The brush deck of a floor scrubber is raised by cranks on a cross shaft. Design the hub used at three places on them; that is 1200 a year.

The shaft is 19.96 in diameter. At each end it stands 20 out of a crank arm and has an 8 mm cross hole, 10 from its end. Two hubs tie the arms to the shaft there. Arms and levers are 8 mm mild steel plate with a round boss of 44 and a 20.4 hole; the hubs are welded to them.

The third hub is off the shaft. It joins two levers side by side, and an actuator's eye, 19 wide, must turn freely between them.

If one side of the deck jams while the actuator stalls, a hub passes 230 N m between arm and shaft. Wet surroundings. Play at the shaft shows up as a crooked deck.

One length serves all three places: 20 mm fills the shaft's projection, and between the levers it leaves the 19 mm eye 0.5 mm at each side.

The hub is turned from mild steel bar, which welds to the plates without preheating. The bore is reamed to 20 mm after welding, which can draw it in, so the shaft has only 0.04 mm of play; the plates' 20.4 holes let the reamer through. The outside is 32 mm. On the 44 mm boss this leaves a 6 mm ledge all round for the fillet weld.

An 8 mm hole runs across at mid-length, in line with the one in the shaft, for a spring pin. It is drilled after welding, so that distortion does not shift it. At 230 N m, taken at the wall's mean radius of 13 mm, each side of the pin presses with 8.8 kN on 8 × 6 mm: 184 MPa, below the 225 MPa yield of mild steel bar this thick.

The third hub is drawn with the hole too, but needs none: all three are stocked undrilled, as one part, and this one is left so.

The part in FreeCAD (millimetres):

```python
"""Crank hub."""

import FreeCAD as App
import Part
from FreeCAD import Vector

UP = Vector(0, 0, 1)
BACK = Vector(0, 1, 0)

SHAFT_D = 20
CRANK_HUB_D = 32
CROSS_PIN = 8
HUB_L = 20

hub = Part.makeCylinder(CRANK_HUB_D / 2, HUB_L, Vector(0, 0, 0), UP)
rims = [e for e in hub.Edges if isinstance(e.Curve, Part.Circle)]
hub = hub.makeChamfer(0.5, rims)

shaft_bore = Part.makeCylinder(SHAFT_D / 2, HUB_L + 2, Vector(0, 0, -1), UP)
cross_bore = Part.makeCylinder(CROSS_PIN / 2, 40, Vector(0, -20, HUB_L / 2), BACK)
hub = hub.cut(shaft_bore).cut(cross_bore)

result = hub
Part.show(result)
```
